We need the cushion between two iron faces that end the swing of a robot's elbow. There is one at each end of the range, 600 a year in all.

- The fixed faces are 41.4 and 49.6 mm long at the free edge and, by their draft, about 1 mm longer 22 mm further in, with rounds of about 2 mm at both ends, and at least 26 mm high. Each may be covered from its free edge.
- The moving faces overlap them by 22 mm of height at one end and 17 mm at the other.
- The force acts on levers of 140 and 148 mm about the pivot.
- At the end of the working range 14 mm are left between the bare faces, and the cushion must not touch before then.
- Peak drive torque and weight together press with 25 kN at the first end and 24 kN at the second.
- Grease and grinding dust are about. A cushion that has been struck hard gets replaced.

The gap allows 14 mm. I take 10, which leaves 4 mm for cast faces and paint. A length of 42 mm covers the whole of the shorter face and stands 0.3 mm past each end at the free edge, its last 2 mm lying over the rounds, and 22 mm of height uses all of the larger overlap.

Pressure is the hard part: 25,000/(42 × 22) = 27 MPa at one end, and 24,000/(42 × 17) = 34 MPa at the other, where the overlap is less. Soft rubber would be crushed, so I choose polyurethane of about 95 Shore A, which also stands grease. How far it yields at 34 MPa is to be tested.

A plain block needs no mould: it is sawn from strip. It is glued on, because a screw would take away bearing area and put steel where the blow lands. A damaged one is scraped off and replaced.

The part in FreeCAD (millimetres):

```python
"""Elbow buffer."""

import FreeCAD as App
import Part
from FreeCAD import Vector

ELBOW_BUFFER = (42, 22, 10)

width, height, thickness = ELBOW_BUFFER
result = Part.makeBox(width, height, thickness, Vector(-width / 2, -height / 2, 0))
Part.show(result)
```
